- Carries a depth camera on a robot's tilting head.
- Datum: the tilt axis, midway along the actuator; x forward, y left, z up, with the camera level.
- Actuator: 46 mm across, from y = -20 to its output face at y = 20. The output has three M3 threads on a 15 mm circle. A post holds its other end.
- Camera: 124 wide along y, 29 high, 26 deep, 115 g, centred at (60, 0, 23). Its only fixing is a 1/4-20 thread in the middle of its top.
- Tilts from 20° up to 70° down. If the camera is blocked, the actuator can push with 5 N m.
- Indoors; must not shade the lenses in front.
- Needed: 50 a year.

The camera hangs from its top thread and the drive comes from one side, so the yoke is a shelf over the camera and an arm down to the output. That shape runs in two planes, and printing it in PA12 needs no tool and no joint.

The shelf lies on the camera's top at z = 37.5. It is 8 mm thick, with a 6.6 mm hole for the camera screw. The arm is also 8 mm thick and lies flat on the output face. The camera screw and the output's three M3 screws are 14 mm long, so each reaches 6 mm into its thread.

The camera is far wider than the actuator, so the arm must pass behind it. Its edge stops at x = 44, 3 mm short of the camera's back. A 4 mm web behind the camera ties shelf and arm together.

With the camera blocked at its middle, the arm's narrowest part, 28 mm, sees 5000 / (8 × 28² / 6) = 5 MPa of bending and about as much from twist, which printed nylon bears. Blocked at its far end, the twist rises to some 14 MPa, and printed PA12 shears at about 28 MPa. This sets the 8 mm: with arm and shelf at 5 mm the twist would reach some 35 MPa, and the arm could break. The arm thus bears the actuator's full 5 N m. The actuator's torque should still be held down in use, to spare whatever blocks the camera.

The model, in CadQuery:

```python
"""Camera yoke. About the tilt axis, looking level."""

import cadquery as cq

CLEARANCE = {2.5: 2.9, 3: 3.4, 4: 4.5, 5: 5.5, 6: 6.6, 8: 9}
CAMERA_AHEAD, CAMERA_ABOVE = 60, 23
SERVO_L = 40
SERVO_BOLT_R = 7.5

HEAD_CAMERA = (26, 124, 29)  # deep, wide, high
YOKE_UNDER, YOKE_T = CAMERA_ABOVE + HEAD_CAMERA[2] / 2, 8  # thick enough for the twist when the camera's far end is blocked

rear, front, top = CAMERA_AHEAD - HEAD_CAMERA[0] / 2 - 3, CAMERA_AHEAD + 16, YOKE_UNDER + YOKE_T

side = cq.Workplane("XZ", origin=(0, SERVO_L / 2, 0))
arm = (
    side.polyline([(-11, 10), (12, -9), (rear, YOKE_UNDER - 12), (rear, YOKE_UNDER), (front, YOKE_UNDER), (front, top), (24, top)])
    .close()
    .extrude(-YOKE_T)
)
plate = (
    cq.Workplane("XY", origin=((front + rear - 8) / 2, SERVO_L / 4 - 7 + 1, YOKE_UNDER))
    .box(front - rear + 8, SERVO_L / 2 + 14, YOKE_T, centered=(True, True, False))
)
gusset = (
    cq.Workplane("YZ", origin=(rear - 8, 0, 0))
    .polyline([(-12, YOKE_UNDER), (SERVO_L / 2, YOKE_UNDER), (SERVO_L / 2, YOKE_UNDER - 14)])
    .close()
    .extrude(4)
)
camera_screw = cq.Workplane("XY", origin=(CAMERA_AHEAD, 0, YOKE_UNDER)).circle(6.6 / 2).extrude(YOKE_T)
servo_bolts = side.polarArray(SERVO_BOLT_R, 60, 360, 3).circle(CLEARANCE[3] / 2).extrude(-YOKE_T)

yoke = (
    side.circle(15).extrude(-YOKE_T)
    .union(arm)
    .union(plate)
    .union(gusset)
    .cut(camera_screw)
    .cut(servo_bolts)
)

result = yoke
```
